Behind a motor's rear shield sits a position encoder, straight in the path of the cooling air and whatever dirt it carries. A cover must keep it dry to IP65. Distances run rearward from the shield's flat seat.

- Seat: 132 outside, bore 95 to a depth of 5 with its edge chamfered by 0.5, with four M4 threads on a 118 circle, on the diagonals.
- O-ring: 100 inside, 2.5 thick, on the seat.
- Encoder: 48 across, standing 10 beyond the seat.
- Fan: its face is 54.5 behind the seat and blows at the cover. The air must pass round it with little loss.
- It comes off when the encoder is set or changed.
- 2,500 a year.

Air hits this cover head on, so its back is a cone that falls from 60 across at the top to 94 at the flange. It is die cast in A380, which gives the cone, groove and holes to size without machining.

A lip reaches 4 into the 95 bore, with 0.2 of play all round, and centres the cover. The O-ring groove is 1.9 deep, so the ring is squeezed by 24%. It lies inside the screw circle, so the screw holes need no seals.

The flange is 130 across and 4.5 thick, stiff enough to press the ring between four screws. The crown is 2.5 thick. The cover stands 23 above the seat, which leaves 10.5 over the encoder. Holes and groove are tapered to leave the die.

The model, in CadQuery:

```python
"""Encoder cover."""

import math
import cadquery as cq

CLEAR = {3: 3.4, 4: 4.5, 5: 5.5, 6: 6.6, 8: 9.0}
COVER_BORE = 95
COVER_BORE_LEN = 5
COVER_CIRCLE = 118
COVER_D, COVER_FLANGE_T, COVER_H, COVER_TOP_D, COVER_WALL = 130, 4.5, 23, 60, 2.5
COVER_RING, COVER_GROOVE_W, COVER_GROOVE_DEPTH = (100, 2.5), 3.4, 1.9


def polar(radius, degrees):
    return radius * math.cos(math.radians(degrees)), radius * math.sin(math.radians(degrees))


def four(diameter):
    """Four places on the diagonals of a bolt circle."""
    return [polar(diameter / 2, 45 + 90 * k) for k in range(4)]


def outline(points):
    """A sketch through corners (x, y), or (x, y, radius) where one is rounded."""
    corners = [p[:2] for p in points]
    sketch = cq.Sketch().polygon([*corners, corners[0]])
    for x, y, radius in (p for p in points if len(p) == 3):
        sketch.reset().vertices(cq.selectors.NearestToPointSelector((x, y, 0))).fillet(radius)
    return sketch.reset()


def cover_dome():
    """The room inside the encoder cover, and the outside of its cone, as corners (radius, z)."""
    lip, top = COVER_BORE / 2 - 0.2, COVER_TOP_D / 2
    return [(lip - COVER_WALL, 1 - COVER_BORE_LEN), (lip - COVER_WALL - 0.5, COVER_FLANGE_T - 1, 3), (top - 1, COVER_H - COVER_WALL, 3), (0, COVER_H - COVER_WALL)], [(0, COVER_H), (top, COVER_H, 5), (lip - 0.3, COVER_FLANGE_T, 2)]


lip, rim, groove = COVER_BORE / 2 - 0.2, COVER_D / 2, sum(COVER_RING) / 2
inside, cone = cover_dome()
a, b = groove - COVER_GROOVE_W / 2, groove + COVER_GROOVE_W / 2
section = outline([*inside, *cone, (rim - 0.3, COVER_FLANGE_T, 1), (rim, 0), (b + 0.1, 0), (b - 0.1, COVER_GROOVE_DEPTH, 0.5), (a + 0.1, COVER_GROOVE_DEPTH, 0.5), (a - 0.1, 0), (lip, 0, 0.5), (lip - 0.3, 1 - COVER_BORE_LEN)])
cover = cq.Workplane("XZ").placeSketch(section).revolve(360, (0, 0, 0), (0, 1, 0))

hole = cq.Solid.makeCone(CLEAR[4] / 2, CLEAR[4] / 2 + 0.3, COVER_FLANGE_T)
holes = cq.Workplane("XY").pushPoints(four(COVER_CIRCLE)).eachpoint(lambda loc: hole.moved(loc), True)

result = cover.cut(holes)
```
